A delivery robot sees ahead with a lidar, which looks out over its deck, and a depth camera just below. One bracket under the deck holds both.

Requirements, from the robot's centre on the floor, with y toward the way ahead:
- Deck: underside at z 214, with M4 nuts at x ±28, y 113 and 207, and a 79 x 79 window centred on y 160.
- Lidar: 77 x 77, 190 g. Its base lies at z 214, centred on y 160, with M3 threads at x ±30, y 130 and 190. Its socket is underneath, at x -28, y 160.
- Camera: 72 g. Its back lies at y 219, with M3 threads at x ±22.5, z 182.
- A computer below reaches z 148.
- Both sensors must come out downward, and keep their aim when the robot crosses sills.
- 2,000 a year.

Two faces at right angles, one level and one upright, make this a single bend. I take 2 mm steel, laser-cut, bent and zinc plated. The sensors weigh 262 g together, about 8 N at three times their weight, so the sheet is far from its limit and the aim depends mainly on the bend.

The level leg lies flat against the deck's underside. Its upper face is therefore at z 214, exactly where the lidar's base belongs, and the lidar stands up through the window without spacers. Four M4 screws enter from below, so the bracket drops out with both sensors on it.

The upright leg puts its outer face at y 219 for the camera and ends at z 172, well above the computer. The bracket is 77 mm wide, like the lidar, which leaves room for both hole patterns. A 12 mm hole lets the lidar's plug through.

The model, in CadQuery:

```python
"""Lidar bracket. Holds the lidar up through the deck, and the low depth camera. Both come out downward once the robot's outer shell is off at the end that leads."""

import cadquery as cq

DEPTH_CAMERA_HOLES = 45
HANG = 32
HANG_Y = 219
SHEET, PLATE = 2, 3
DECK_Z = 217
LIDAR_Y = 160
LIDAR = (77, 77, 18)
LIDAR_HOLES = 60
LIDAR_BRACKET_SCREWS = [(x, y) for y in (113, 207) for x in (-28, 28)]
CLEAR = {3: 3.4, 4: 4.5, 5: 5.5, 6: 6.6, 8: 9, 10: 10.5}  # clearance holes, ISO 273
SIDES = (-1, 1)

LIDAR_SCREWS = [(sx * LIDAR_HOLES / 2, LIDAR_Y + sy * LIDAR_HOLES / 2) for sx in SIDES for sy in SIDES]
LIDAR_SOCKET = (-28, LIDAR_Y)

HUNG_HOLES = [(s * DEPTH_CAMERA_HOLES / 2, 0) for s in SIDES]
LOW_SEAT_Z = DECK_Z - PLATE - HANG

top = DECK_Z - PLATE
start, end = LIDAR_BRACKET_SCREWS[0][1] - 8, LOW_SEAT_Z - 10

# Sheet with one bend, its section drawn from the side
bracket = (
    cq.Workplane("YZ")
    .polyline([
        (start, top),
        (HANG_Y, top),
        (HANG_Y, end),
        (HANG_Y - SHEET, end),
        (HANG_Y - SHEET, top - SHEET),
        (start, top - SHEET),
    ])
    .close()
    .extrude(LIDAR[0] / 2, both=True)
)
bracket = bracket.edges(cq.selectors.NearestToPointSelector((0, HANG_Y - SHEET, top - SHEET))).fillet(SHEET)
bracket = bracket.edges(cq.selectors.NearestToPointSelector((0, HANG_Y, top))).fillet(2 * SHEET)

# Holes for the deck screws, the lidar's screws and its socket
bracket = (
    bracket.copyWorkplane(cq.Workplane("XY", origin=(0, 0, top)))
    .pushPoints(LIDAR_BRACKET_SCREWS)
    .hole(CLEAR[4], SHEET)
    .pushPoints(LIDAR_SCREWS)
    .hole(CLEAR[3], SHEET)
    .pushPoints([LIDAR_SOCKET])
    .hole(12, SHEET)
)

# Holes for the low depth camera
bracket = (
    bracket.copyWorkplane(cq.Workplane("XZ", origin=(0, HANG_Y - SHEET, LOW_SEAT_Z)))
    .pushPoints(HUNG_HOLES)
    .hole(CLEAR[3], SHEET)
)

result = bracket
```
